The upper shaft of a film sealer must rise 2.5 mm against springs when an item is trapped. A sliding block at each end holds its bearing. One design should serve both ends.

Heights are from the shaft's axis, and y runs outward from the middle of the machine.

- Steel frame plate, y = 125 to 145, with a way 70 mm wide, open at the top. Its floor lies at −38.
- Bearing 25 × 52 × 15, y = 130 to 145.
- Spring, 27 mm across, standing at height 38, centred on y = 135. It presses with 670 to 820 N.
- At the front end, a brush holder stands on a face at y = 149, with M4 screws at ±12 across and height 32.

A jam puts 1.7 kN sideways on a gear at y = 161, so the rear block takes about 1.8 kN. The shaft is hot, so the block runs warmer than the frame. We need 600 a year.

The block has to slide on steel with little grease near hot jaws. Cast iron suits this, since its graphite keeps it from seizing. Continuous-cast bar is dense and needs no pattern, so 600 a year are simply milled.

It is 76 mm high in a 70 mm way, long enough to guide without tilting. A groove in each side, 20.2 mm wide, straddles the 20 mm frame and holds the block endways. The grooves' floors are 69.92 mm apart. That 0.08 mm of play still leaves it free when it is 100 K hotter than the frame: 70 × 0.0000105 × 100 = 0.07 mm.

A jam's 1.8 kN presses on 76 × 20 mm, or 1.2 MPa.

The block is 28 mm thick, so the 27 mm spring stands wholly on it. Its outer face then lies at y = 149, where the brush holder needs it. The bearing sits 4 mm below this face, against a shoulder with a 46 mm bore. Both blocks get the M4 threads, so one part fits either end.

The part in CadQuery (millimetres):

```python
"""Jaw block."""

import cadquery as cq

SIDES = (-1, 1)  # left and right, across the way
COARSE = {3: 0.5, 4: 0.7, 5: 0.8, 6: 1, 8: 1.25, 10: 1.5, 12: 1.75, 16: 2, 20: 2.5}  # ISO 261
TAP_DRILL = {3: 2.5, 4: 3.3, 5: 4.2, 6: 5, 8: 6.8, 10: 8.5, 12: 10.2, 16: 14, 20: 17.5}  # ISO 2306
PRESS = 0.012  # m5, the interference of a bearing's ring
BEARINGS = {6001: (12, 28, 8), 6002: (15, 32, 9), 6004: (20, 42, 12), 6205: (25, 52, 15)}  # ISO 15
BEARING_SEATS = {number: outside - PRESS for number, (_, outside, _) in BEARINGS.items()}  # M7


def tap(body, depth, diameter, places):
    """A blind thread from the front face, its core drilled three pitches deeper."""
    return (
        body.faces(">Y").workplane(origin=(0, 0, 0))
        .pushPoints(places).hole(diameter, depth)
        .pushPoints(places).hole(TAP_DRILL[diameter], depth + 3 * COARSE[diameter])
    )


def bearing_seat(body, depth, number):
    """The bore for an outer ring, with a lead-in at the front face."""
    return (
        body.faces(">Y").workplane(origin=(0, 0, 0))
        .hole(BEARING_SEATS[number], depth)
        .faces(">Y").edges("%CIRCLE").chamfer(0.5)
    )


FRAME_Y = (125, 145)
BLOCK_HALF = 35
BLOCK_HEIGHT = 76
BRUSH_SCREWS = [(-12, -32), (12, -32)]

back, face = FRAME_Y[0] - 4, FRAME_Y[1] + 4
middle = (back + face) / 2

groove_bottom = BLOCK_HALF - 0.04
grooves = (
    cq.Workplane("XY")
    .pushPoints([(s * (groove_bottom + 50) / 2, middle) for s in SIDES])
    .rect(50 - groove_bottom, FRAME_Y[1] - FRAME_Y[0] + 0.2)
    .extrude(BLOCK_HEIGHT, both=True)
)

part = (
    cq.Workplane("XY", origin=(0, middle, 0))
    .box(2 * (BLOCK_HALF + 8), face - back, BLOCK_HEIGHT)
    .cut(grooves)
    .faces(">Y").workplane(origin=(0, 0, 0))
    .hole(46)
)
part = bearing_seat(part, face - (FRAME_Y[1] - 15), 6205)
part = tap(part, 13.5, 4, [(x, -z) for x, z in BRUSH_SCREWS])

result = part
```
